At the elbow of a wafer transfer arm a 12 mm wide belt runs on a 42-tooth pulley, and this part keeps it from slipping off the lower end. Taking the pulley's lower face as zero, the belt's edge runs 1 mm above it with its back at 20.9 mm radius; the pulley has a 27 mm recess 1.3 mm deep and four clearance holes on a 32 mm circle, through which M2.5 countersunk screws rise into the hub above. A fixed post 23.5 mm thick passes up the middle, and its flange lies 3 mm below zero, in a round pocket of the arm's link that is 46 mm wide and has its rim 1 mm below zero. The part turns with the pulley in clean-room air, and 200 are needed a year.

There are only 3 mm of height here, and screw heads must fit in them too. A flange 2 mm thick leaves 1 mm over the post's flange. The heads sink flush from below: an M2.5 countersink is 1.35 mm deep and leaves 0.65 mm of straight hole.

The outside is 44 mm. Its 22 mm radius stands 1.1 mm beyond the belt's back, so the belt can't climb over. It can't be much larger, as the flange dips 1 mm into the link's 46 mm pocket, where it has 1 mm of room all round. The upper outer edge has a 0.6 mm chamfer, so the belt doesn't meet a sharp corner.

A 26.9 mm spigot 1 mm high centres the flange in the pulley with 0.1 mm of play, enough accuracy for a part that only guides the belt's edge. The 24.5 mm bore clears the post by 0.5 mm all round.

Everything is round about one axis, so it is turned from 6061-T6, countersunk and tumbled to take off burrs.

The model, in FreeCAD:

```python
"""Elbow pulley flange. The upper belt's lower flange at the elbow."""

import math
import FreeCAD as App
import Part
from FreeCAD import Vector

LEAD = 0.3  # lead-in chamfer
RING_PLAY = 0.1  # of a collar or a large ring in or on its seat
CLEARANCE = {2.5: 2.9, 3: 3.4, 4: 4.5, 5: 5.5}
SINK = 2.24  # ISO 10642 head, in thread diameters


def circle_of(d, count, start=0):
    """Evenly spaced places on a circle of diameter d."""
    turns = [math.radians(start + 360 * k / count) for k in range(count)]
    return [(d / 2 * math.cos(t), d / 2 * math.sin(t)) for t in turns]


FLANGE_T = 2
ELBOW_PULLEY_BORE = 24.5
ELBOW_PILOT_D = 27
ELBOW_GUIDE_D, ELBOW_GUIDE_PILOT_H = 44, 1  # this flange's outside diameter, and its spigot's height
ELBOW_PULLEY_CIRCLE = 32
ELBOW_PULLEY_SCREWS = circle_of(ELBOW_PULLEY_CIRCLE, 4, 45)


def section(*corners):
    """Half the section of a turned piece: corners (diameter, z), or (diameter, z, chamfer)."""
    places = [Vector(c[0] / 2, 0, c[1]) for c in corners]
    points = []
    for i, c in enumerate(corners):
        p = places[i]
        if len(c) == 3:
            before = places[i - 1] - p
            after = places[(i + 1) % len(places)] - p
            points.append(p + before * (c[2] / before.Length))
            points.append(p + after * (c[2] / after.Length))
        else:
            points.append(p)
    return Part.Face(Part.makePolygon(points + [points[0]]))


def turned(*corners):
    return section(*corners).revolve(Vector(0, 0, 0), Vector(0, 0, 1), 360)


def countersunk(m, depth):
    return turned((0, 0), (SINK * m, 0), (CLEARANCE[m], (SINK * m - CLEARANCE[m]) / 2), (CLEARANCE[m], depth), (0, depth))


def holes(shape, places, z, tool):
    return shape.cut([tool.translated(Vector(x, y, z)) for x, y in places])


spigot = ELBOW_PILOT_D - RING_PLAY
flange = turned((ELBOW_PULLEY_BORE, -FLANGE_T, LEAD), (ELBOW_GUIDE_D, -FLANGE_T, LEAD), (ELBOW_GUIDE_D, 0, 2 * LEAD), (spigot, 0),
                (spigot, ELBOW_GUIDE_PILOT_H, LEAD), (ELBOW_PULLEY_BORE, ELBOW_GUIDE_PILOT_H))
flange = holes(flange, ELBOW_PULLEY_SCREWS, -FLANGE_T, countersunk(2.5, FLANGE_T))

result = flange
Part.show(result)
```
